- Centres two wound rods in an earthed metal bore, 26 x 54, while cement is poured round them. One design serves both ends; 8,000 a year.
- Datum: bore axis, with the holder's back at y = 0.
- Rod caps: 16 mm diameter, on axes 12.5 above and below centre.
- At one end the caps' faces lie at y 5.5, with a strip 35 x 8 x 0.5 welded across them. The back stands on a flat plate.
- At the other they lie at y 6, each with a pin: head 5 x 1, shank 3 mm, passing out through the back. The heads must be held against a pull on the leads.
- Bare winding begins 4 mm from the caps' faces.
- Caps are at up to 800 V, 300 °C and more.
- Cement has to flow past freely.

Heat and voltage call for ceramic, and this shape has no undercut along the rods, so I dry-press it in steatite and use it as fired. That means allowing for about 1% scatter. The sockets are 16.4 mm for 16 mm caps, and each is 0.2 mm longer outward, since the spacing varies too.

The floor is 5 mm thick. The sockets are 4 mm deep, so they stop short of the winding at both ends. An 8.5 mm channel between them takes the strip. Holes of 3.5 mm pass the pins but not their heads; at the strip's end they stay unused.

Only two feet can touch the bore, above and below, 25.4 wide and 53 over both. They are 2.5 mm thick and start 20 mm from the centre, away from the live caps. The bosses are 20 mm across, which leaves 3 mm on each side for the cement.

The model, in build123d:

```python
"""Rod holder. It centres both rods in the bore and sets their depth; the cement flows past its sides."""

from build123d import *

CASE_W = 30
CASE_H = 60
CASE_WALL = 2
CASE_FLOOR = 3
BORE_W, BORE_H = CASE_W - 2 * CASE_WALL, CASE_H - 2 * CASE_FLOOR
CORE_Z = 12.5
LINK_W = 8
PIN_D = 3
SOCKET_D, SOCKET_H, HOLDER_WALL, HOLDER_FLOOR, HOLDER_PLAY = 16.4, 4, 1.8, 5, 0.5
SOCKET_EASE = 0.2  # each socket is longer outward, as the span over both strays in firing
HOLDER_W, HOLDER_H, FEET_APART, FEET_T = BORE_W - 0.6, BORE_H - 1, 40, 2.5


def holder_body(width=HOLDER_W, height=HOLDER_H):
    """Two bosses and a web on two feet; its back is y = 0. Only the feet meet the housing, far from the live caps."""
    with BuildPart() as body:
        with BuildSketch(Plane.XZ) as outline:
            with GridLocations(0, 2 * CORE_Z, 1, 2):
                Circle(SOCKET_D / 2 + HOLDER_WALL)
            Rectangle(LINK_W + HOLDER_PLAY + 2 * HOLDER_WALL, 2 * CORE_Z)
            fillet(outline.vertices().filter_by(lambda v: abs(v.Y) < CORE_Z / 2), HOLDER_WALL)
        extrude(amount=-HOLDER_FLOOR - SOCKET_H)
        with BuildSketch(Plane.XZ):
            RectangleRounded(width, height, HOLDER_WALL)
            Rectangle(width, FEET_APART, mode=Mode.SUBTRACT)
        extrude(amount=-FEET_T)
    return body.part


with BuildPart() as holder:
    add(holder_body())
    with BuildSketch(Plane.XZ.offset(-HOLDER_FLOOR)):  # sockets for the caps, and the link's channel
        with GridLocations(0, 2 * CORE_Z + SOCKET_EASE, 1, 2):
            SlotCenterToCenter(SOCKET_EASE, SOCKET_D, rotation=90)
        Rectangle(LINK_W + HOLDER_PLAY, 2 * CORE_Z)
    extrude(amount=-SOCKET_H, mode=Mode.SUBTRACT)
    with Locations(Plane.XZ), GridLocations(0, 2 * CORE_Z, 1, 2):
        Hole((PIN_D + HOLDER_PLAY) / 2)

result = holder.part
```
